Each motor of a drone is screwed onto a plastic seat 4 mm thick. Plastic creeps under a screw's clamp force, and the motor would work loose. This part takes that force on the seat's underside.

Positions are from the motor's axis, with x pointing away from the aircraft:

- Four M3 button-head screws on a 25 mm circle, at 45 degrees to x, tightened from below to 0.8 N m. Heads are 5.7 mm across.
- Round each screw a metal spacer, 6 mm outside, passes through the seat and ends flush with its underside.
- The seat has an 11 mm opening in the middle.
- Bosses 8 mm across stand under the seat at radius 20.5 mm, at 60, 180 and 300 degrees.
- Warm, sometimes damp air; vibration up to 200 Hz.
- Quantity: 480 a year.

The clamp force has to run from screw head to spacer through metal only. A flat plate under the seat does that for all four screws at once, and unlike loose washers it can be bonded in place before the motor is fitted.

At 0.8 N m an M3 screw pulls about 0.8 / (0.2 x 0.003) = 1,300 N. Under the head, on 16 mm², that is about 80 MPa, well within 5052-H32. The sheet is 2 mm thick and cut by laser. This alloy stands damp air without a coating.

The plate is 26 mm square with 4 mm corners, which covers the spacers and passes the nearest bosses by 0.8 mm. The screw holes are 3.4 mm. An 11 mm hole continues the seat's opening.

CAD program (FreeCAD, mm):

```python
"""Seat plate. Bonded under the motor's seat. With the four spacers it takes the screws' clamp off the nylon."""

import math

import FreeCAD as App
import Part
from FreeCAD import Vector

POD_RELIEF_D = 11
SEAT_PLATE, SEAT_PLATE_T = 26, 2
MOTOR_PCD = 25
CLEAR = {2: 2.4, 2.2: 2.6, 2.5: 2.9, 3: 3.4}

plate = Part.makeBox(SEAT_PLATE, SEAT_PLATE, SEAT_PLATE_T, Vector(-SEAT_PLATE / 2, -SEAT_PLATE / 2, 0))
corners = [
    e for e in plate.Edges
    if abs(e.BoundBox.ZLength - SEAT_PLATE_T) < 0.01
]
plate = plate.makeFillet(4, corners)

holes = [Part.makeCylinder(POD_RELIEF_D / 2, SEAT_PLATE_T + 2, Vector(0, 0, -1))]
for i in range(4):
    a = math.radians(45 + 90 * i)
    pos = Vector(MOTOR_PCD / 2 * math.cos(a), MOTOR_PCD / 2 * math.sin(a), -1)
    holes.append(Part.makeCylinder(CLEAR[3] / 2, SEAT_PLATE_T + 2, pos))
plate = plate.cut(holes)

result = plate.Solids[0]
Part.show(result)
```
